- The camera of a small drone tilts in a yoke. This part closes the yoke's left drum and holds the tilt motor inside it.
- Datum: the drum's end face and axis, seen from outside (mm).
- Drum (PC-ABS): 16 outside, 13.5 bore; at the top its end face has a slot 2.4 wide and 0.8 deep.
- Motor: 12.6 across, 4 g. Its mounting face must lie 0.8 inside the drum's end, so that its hub reaches the camera. Three M1.4 threads, 1.7 deep, on a 7.6 circle; one is at nine o'clock.
- Torque to pass from motor to drum: 6 N mm at most.
- The motor goes in from outside, and the cap stays visible.
- 60,000 a year.

The cap is the motor's mounting plate as well as a lid. The motor is screwed to it on the bench and both slide into the drum as one. PC-ABS, like the drum, bonds well with the same glue.

A spigot 13.45 mm across centres it in the bore with 0.05 to spare. It is 0.8 deep, which puts the motor's face where the hub needs it. A key 2.2 wide enters the drum's slot, sets the angle while the glue cures and backs it up afterwards: 6 N mm at about 7 mm radius is under 1 N.

Three 1.6 holes take M1.4 × 3 screws. The floor under their heads is 1.4 thick, so 1.6 mm of thread enters the motor's 1.7. To sink the heads, the middle rises to 1.6 mm outside the drum, on a boss 11.6 across that just surrounds the three 2.7 counterbores. The rim is only 1.0 high and bevelled.

The mould parts at the flange and needs no slides.

The part in build123d (millimetres):

```python
"""Motor cap."""

import math
from build123d import *

DRAFT = 1.0
FINE_DRAFT = 0.6
SMALL_CLEAR = 1.6
CAMERA_SIZE = (21.5, 17.5)
DRUM_D = 16.0
DRUM_OUT = 17.6
DRUM_CAP = 1.0
DRUM_BOSS = 1.6
DRUM_BOSS_D = 11.0
GIMBAL_BORE = 13.4
GIMBAL_HOLES_R = 3.8
GIMBAL_SHOULDER = 6.05
PITCH_MOTOR_X = CAMERA_SIZE[0] / 2 + GIMBAL_SHOULDER
MOUNT_THICK = 1.4


def outline(points, inset=0.0):
    """A flat face through anticlockwise corners (x, y) or (x, y, radius), drawn in by inset."""
    corners, ends, edges = [Vector(p[0], p[1]) for p in points], [], []
    for k, corner in enumerate(corners):
        before, after = (corner - corners[k - 1]).normalized(), (corners[(k + 1) % len(corners)] - corner).normalized()
        turn = math.atan2(before.cross(after).Z, before.dot(after))
        inward = Vector(-before.Y - after.Y, before.X + after.X).normalized()
        corner = corner + inward * (inset / math.cos(turn / 2))
        radius = max(points[k][2] - math.copysign(1, turn) * inset, 0.7) if len(points[k]) > 2 else 0
        run = radius * math.tan(abs(turn) / 2)
        ends.append((corner - before * run, corner + inward * math.copysign(radius / math.cos(turn / 2) - radius, turn), corner + after * run))
    for k, (start, middle, end) in enumerate(ends):
        if (end - start).length > 1e-6:
            edges.append(Edge.make_three_point_arc(start, middle, end))
        if (ends[(k + 1) % len(ends)][0] - end).length > 1e-6:
            edges.append(Edge.make_line(end, ends[(k + 1) % len(ends)][0]))
    return Face(Wire(edges))


def drafted(face, start, end, draft=DRAFT):
    """The face at height start, drawn to height end and narrowing on the way."""
    solid = Solid.extrude_taper(face, (0, 0, abs(end - start)), draft) if draft else Solid.extrude(face, (0, 0, abs(end - start)))
    return Pos(0, 0, start) * (solid if end > start else solid.mirror(Plane.XY))


def post(at, start, end, d, draft=DRAFT):
    """A boss or core pin, d across at start and narrowing toward end."""
    plane, length = Plane((at[0], at[1], start), z_dir=(0, 0, end - start)), abs(end - start)
    return Solid.make_cone(d / 2, d / 2 - length * math.tan(math.radians(draft)), length, plane) if draft else Solid.make_cylinder(d / 2, length, plane)


def pin(at, start, end, d):
    return post(at, start, end, d, 0)


def rib(xs, ys, start, end, draft=FINE_DRAFT):
    """A rib or pocket between two x and two y, narrowing from start to end."""
    (x0, x1), (y0, y1) = sorted(xs), sorted(ys)
    return drafted(outline([(x0, y0), (x1, y0), (x1, y1), (x0, y1)]), start, end, draft)


def brick(xs, ys, zs):
    return rib(xs, ys, min(zs), max(zs), 0)


def cut(*tools):
    add(list(tools), mode=Mode.SUBTRACT)


def ring(radius, count, start=0.0):
    return [(radius * math.cos(math.radians(start + 360 * k / count)), radius * math.sin(math.radians(start + 360 * k / count))) for k in range(count)]


def drum_cap():
    """z = 0 is the drum's end; a spigot and a key hold it there."""
    with BuildPart() as cap:
        add([post((0, 0), 0, DRUM_CAP, DRUM_D - 0.2, 30), post((0, 0), DRUM_CAP, DRUM_BOSS, DRUM_BOSS_D + 0.6, 20), pin((0, 0), 0, PITCH_MOTOR_X - DRUM_OUT, GIMBAL_BORE + 0.05)])
        add(brick((-1.1, 1.1), (5, 7.7), (-0.7, 0)))
    return cap.part


with BuildPart() as cap:
    add(drum_cap())
    cut(*[pin(at, PITCH_MOTOR_X + MOUNT_THICK - DRUM_OUT, 3, 2.7) for at in ring(GIMBAL_HOLES_R, 3, 180)])
    cut(*[pin(at, -2, 3, SMALL_CLEAR) for at in ring(GIMBAL_HOLES_R, 3, 180)])

result = cap.part
```
